The moulded polyethylene tank of a field sprayer has a plain spout, 98 mm outside with an 80 mm opening, that cannot hold a cap. It stands 20 mm above the tank, and its outer top edge is rounded to 6 mm. Add what the cap screws on. Taking the spout's top face as zero, a filter basket rests there on a flange 83.4 mm across and 2.5 mm thick, and must lift out. The bought cap has an M110 x 4 thread with an 18 mm skirt and a flat 2 mm gasket, 78 mm inside and 110.8 mm outside. The joint to the tank must be permanent and tight against farm chemicals under 0.05 bar of sloshing liquid. Quantity: 120 a year.

A permanent, tight joint to polyethylene is best made by welding like to like, so this is an HDPE ring, spun on to the spout. At 120 a year it is turned from thick tube, which also gives a clean thread without a mould.

The ring is bored 98.3 mm wide and 14.5 mm deep, and goes over the spout until a 3.5 mm lip lands on its top face. The lip's 84 mm opening centres the basket, whose flange ends 0.5 mm below the top of the welded ring, so the gasket seals on the ring and not on a loose part. The sealing face is about 10 mm wide.

M110 x 4 runs over the full 18 mm height, as deep as the cap's skirt. At the thread's root about 3.4 mm of wall remains over the spout. A 2.5 mm chamfer starts the cap.

Lip and bore are sized for the weld. Inside the spout's rounded edge the lip first meets a ring only 1 mm wide, too little to rely on, so it is spun down by 0.5 mm: the weld is then about 3.4 mm wide. A 3 mm lip would sink level with the basket's flange; with 3.5 mm the top still stands 3 mm above the spout. A 98 mm bore would have no play to spin on a 98 mm spout; 98.3 mm gives it 0.15 mm all round. The bead that the weld presses inward is trimmed off, so that the basket lies flat.

The part in build123d (millimetres):

```python
"""Filler neck. Threaded ring, spin-welded over the tank's spout. z = 0 is the ring's top, 3 mm above the spout's top face once it is welded."""

from build123d import *

NECK_D = 110
NECK_H = 18
NECK_LIP = 3.5  # the weld takes 0.5 mm of it
SPOUT_D = 98
SPOUT_PLAY = 0.3  # lets the ring spin on the spout
BASKET_SEAT_D = 84
FILLER_NECK = [(BASKET_SEAT_D, 0, 0.5), (NECK_D, 0, 2.5), (NECK_D, -NECK_H, 2), (SPOUT_D + SPOUT_PLAY, -NECK_H, 0.8), (SPOUT_D + SPOUT_PLAY, -NECK_LIP), (BASKET_SEAT_D, -NECK_LIP)]


def corners(profile):
    """A turned profile of (diameter, z) or (diameter, z, chamfer) as (radius, z) points."""
    points, out = [Vector(p[0] / 2, p[1]) for p in profile], []
    for k, (p, at) in enumerate(zip(profile, points)):
        out += [at + (points[j % len(points)] - at).normalized() * p[2] for j in (k - 1, k + 1)] if len(p) > 2 else [at]
    return [(p.X, p.Y) for p in out]


profile = FILLER_NECK

with BuildPart() as part:
    with BuildSketch(Plane.XZ):
        Polygon(*corners(profile), align=None)
    revolve(axis=Axis.Z)

result = part.part
```
